With a side panel off, no finger may reach a set of live 400 V busbars from the front or the sides; the bars stand behind a steel carrier 256 mm wide and 115 mm high, and reach 130 mm above and below its middle, except that the neutral runs on at one end in an insulating sleeve. From the middle of the carrier's front face, M5 screws pass at ±60 mm across and ±38 mm up, eight M8 bolt heads on 18 mm washers sit at ±30 and ±90 mm across and ±30 mm up, and rear covers lie 113 mm back. A lid and a floor, 5 mm thick, at ±177.5 mm up, need holding by 30 mm front tabs at ±60 mm across and by side ears from 88 mm back to the covers; bolt heads on the carrier's side, 128 mm back, and side panels at ±148 mm limit the room, and 1,000 are made a year.

One U-shaped sheet shuts the front and both sides without a seam. I use clear flame-retardant polycarbonate, 2 mm thick, routed and bent hot; a laser would char its edges. A 3 mm cutter rounds the slots' corners by 1.5 mm, within the 2.5 mm spare beside the tabs and ears. That needs no mould, which 1,000 a year of this size wouldn't repay.

The legs are 257 mm apart inside, so the guard slips over the 256 mm carrier. They end level with the rear covers at 113 mm, short of the bolt heads on the carrier's side. The height is 380 mm, which leaves about 10 mm of sheet beyond the slots for lid and floor.

Those slots are 5.2 mm high for 5 mm plates. The front ones are closed and 35 mm long. The side ones are open to the rear, so the guard can be pushed on from the front while lid and floor are already in place.

Eight 20 mm holes clear the 18 mm washers, so the sheet lies flat on the carrier. Four 5.5 mm holes take the M5 screws.

The model, in FreeCAD:

```python
"""Bar guard."""

import FreeCAD as App
import Part
from FreeCAD import Vector

CLEAR = {3: 3.2, 4: 4.5, 5: 5.5, 6: 7, 8: 9, 12: 13}  # holes for screws
CARRIER_T = 3
CARRIER_X = 128
BAR_PITCH = 60
BAR_XS = [(k - 1.5) * BAR_PITCH for k in range(4)]  # L1, L2, L3 and N
INSULATOR_Z = 30
INSULATOR_SEATS = [(x, z) for x in BAR_XS for z in (-INSULATOR_Z, INSULATOR_Z)]
GUARD_T, GUARD_R, GUARD_PLAY = 2, 4, 0.5  # clear sheet, bent hot
BAR_GUARD_H = 380
GUARD_RELIEF = 20
LAMINATE_T, LAMINATE_R, LAMINATE_PLAY = 5, 2.5, 0.2  # routed glass-polyester sheet
END_Z = 177.5
END_TAB = 30
END_EAR_Y = 85
PILLAR_L = 110
PILLAR_Z = 38
PILLARS = [(x, z) for x in (-BAR_PITCH, BAR_PITCH) for z in (-PILLAR_Z, PILLAR_Z)]
THROUGH = 2500


def block(half, front, back, h, r):
    """Upright block, centred on x and z, with its two front edges rounded."""
    box = Part.makeBox(2 * half, back - front, h, Vector(-half, front, -h / 2))
    edges = [e for e in box.Edges
             if abs(e.CenterOfMass.z) < 0.01 and abs(e.CenterOfMass.y - front) < 0.01]
    return box.makeFillet(r, edges)


def holes(spots, d, reach=THROUGH):
    """Round holes along y that go reach to both sides of the XZ plane."""
    return [Part.makeCylinder(d / 2, 2 * reach, Vector(x, -reach, z), Vector(0, 1, 0))
            for x, z in spots]


def windows(spots, size):
    """Rectangular openings of the given size, centred on the spots."""
    return [Part.makeBox(size.x, size.y, size.z, spot - size * 0.5) for spot in spots]


def make_bar_guard():
    """Wraps a carrier from the front, and keeps hands off its bars while a side panel is out.

    The origin lies 3 mm behind the middle of the carrier's front face; y points back, z up.
    """
    half, face = CARRIER_X + GUARD_PLAY + GUARD_T, -CARRIER_T - GUARD_T
    outer = block(half, face, PILLAR_L, BAR_GUARD_H, GUARD_R + GUARD_T)
    inner = block(half - GUARD_T, face + GUARD_T, PILLAR_L + 10, BAR_GUARD_H + 20, GUARD_R)
    guard = outer.cut(inner)

    tools = holes(INSULATOR_SEATS, GUARD_RELIEF)
    tools += holes(PILLARS, CLEAR[5])
    slot = LAMINATE_T + LAMINATE_PLAY
    tools += windows([Vector(x, 0, z) for x in (-BAR_PITCH, BAR_PITCH) for z in (-END_Z, END_Z)],
                     Vector(END_TAB + 2 * LAMINATE_R, 2 * THROUGH, slot))
    # The ear slots are open at the back edges
    tools += windows([Vector(0, PILLAR_L, z) for z in (-END_Z, END_Z)],
                     Vector(2 * THROUGH, 2 * (PILLAR_L - END_EAR_Y + LAMINATE_R), slot))
    for tool in tools:
        guard = guard.cut(tool)
    return guard.removeSplitter()


result = make_bar_guard()
Part.show(result)
```
